Each of the robot's heels holds a battery that drops out downward. Design the cover that closes the hole and carries the pack; one shape for both feet, 1,200 a year.

Datum is the pack's centre line, with y toward the heel, in mm. The pack is 76 x 64, weighs 1.9 kg and has M4 threads in its floor at (±25, ±18), 9 deep. Its window in the plastic sole measures 78 x 66. Two M5 threads in the base plate above the sole, at (±47, -14), are the only fixing; there is no plate farther back.

The sole's underside lies 27 above the floor. It is 58 wide to each side at y = 0 but only 41 at y = 36, and nothing should stick out past it. Floors get mopped. A caretaker must manage it with one hex key for the cover.

A flat plate is enough here. The pack hangs 14 mm behind the two screws, so its 19 N bends the plate by 19 × 14 = 266 N mm. Across the screw line, less the holes, 3 mm steel has 99 × 9 / 6 = 148 mm³, which makes about 2 MPa.

It is laser-cut from S235, tumbled so the edges don't cut hands, and zinc plated against mop water.

The outline is 110 mm wide at the front, where the M5 screws need it, and narrows to 78 mm at the back to stay inside the heel. It overlaps the window by 11 mm in front and 3 mm behind; the front edge bears on the sole and balances the overhanging pack.

Four 4.5 mm holes fix the battery to the hatch, so both come down together after two screws. Corners have a 6 mm radius.

The part in CadQuery (millimetres):

```python
"""Battery hatch."""

import cadquery as cq

CLEAR = {2: 2.4, 3: 3.4, 4: 4.5, 5: 5.5, 6: 6.6, 8: 9}  # ISO 273, medium
BATTERY = (76, 64, 160)
BATTERY_PITCH = (50, 36)
HATCH_T = 3
HATCH_SCREW = (47, -14)


def make_battery_hatch():
    x, y = HATCH_SCREW
    right = [(x + 8, y - 30), (x + 8, y + 12), (BATTERY[0] / 2 + 1, BATTERY[1] / 2 + 4)]
    return (
        cq.Workplane("XY")  # about the battery
        .polyline([*right, *[(-a, b) for a, b in right[::-1]]])
        .close()
        .extrude(-HATCH_T)
        .edges("|Z")
        .fillet(6)
        .pushPoints([(x, y), (-x, y)])
        .hole(CLEAR[5])
        .rarray(*BATTERY_PITCH, 2, 2)
        .hole(CLEAR[4])
    )


result = make_battery_hatch()
```
